An oiled felt wipes the guide shaft ahead of a carriage's rollers. We need the piece that keeps the felt in its pocket and pressed on the shaft.

Measure outward from the rail's centre line, and down from the pocket's roof. The pocket is 8.6 mm wide along the rail and ends 38 mm out; it is open below, 13 mm down. The felt is 8 mm thick and 10 mm high, lies against the roof, and reaches from the shaft to 26 mm out, where its back must be held. An M3 thread, 6 mm deep, goes up into the roof at 31.2 mm. The rail reaches 20 mm out at 12.3 mm down, so stay clear of it.

The felt pushes back with about 3 N. Felts are changed from below. Oil and dust are always present. Four per slide, 2,000 a year, without a mould.

The holder needs a back for the felt, a lip below it and a foot for the screw. All three show in one side view, so the piece is a plain profile cut from 8 mm sheet. A laser cuts it without any mould, and 8 mm fits the 8.6 mm pocket with 0.3 mm a side.

Acetal suits it: it stands the oil, and 3 N asks for no metal. Its sheet is sold oversize, though, at 8 mm by up to about 1 mm, and would then not enter the pocket. So it is ordered planed to 8 ± 0.2 mm, which leaves at least 0.2 mm a side.

The back stands 26 mm out. A 2 mm lip runs under the felt, in to 21 mm, which supports most of it and stays 1 mm from the rail. Its underside is 12 mm down, inside the pocket.

The foot is 7 mm high and ends 34.7 mm out. Its 3.4 mm hole is drilled in a jig, as it runs across the sheet's cut edge. An M3 × 12 screw reaches 5 mm into the thread, and its head ends 10 mm down, also inside the pocket.

The model, in OpenSCAD:

```openscad
// Wiper holder. Its origin lies at the pocket's roof, 26 mm out from the rail's centre line; x points outward, y up.

$fn = 96;

CLEAR_3 = 3.4;
TUNNEL_W = 42;
WIPER_T = 8;
WIPER_H = 10;
WIPER_BACK = 26;
HOLDER_LIP = 2;
HOLDER_FOOT = 7;
HOLDER_END = 34.7;
HOLDER_SCREW_Y = 31.2;
eps = 0.01;

// A foot for the screw, a back that presses the felt on the shaft, and a lip under the felt.
module section() {
    tip = TUNNEL_W / 2 - WIPER_BACK;
    end = HOLDER_END - WIPER_BACK;
    low = -WIPER_H - HOLDER_LIP;
    polygon([
        [0, 0],
        [0, -WIPER_H],
        [tip, -WIPER_H],
        [tip, low],
        [HOLDER_LIP, low],
        [HOLDER_LIP, -HOLDER_FOOT],
        [end, -HOLDER_FOOT],
        [end, 0]
    ]);
}

module holder() {
    difference() {
        linear_extrude(WIPER_T, center = true) section();
        translate([HOLDER_SCREW_Y - WIPER_BACK, eps, 0])
            rotate([90, 0, 0])
                cylinder(d = CLEAR_3, h = HOLDER_FOOT + 2 * eps);
    }
}

holder();
```
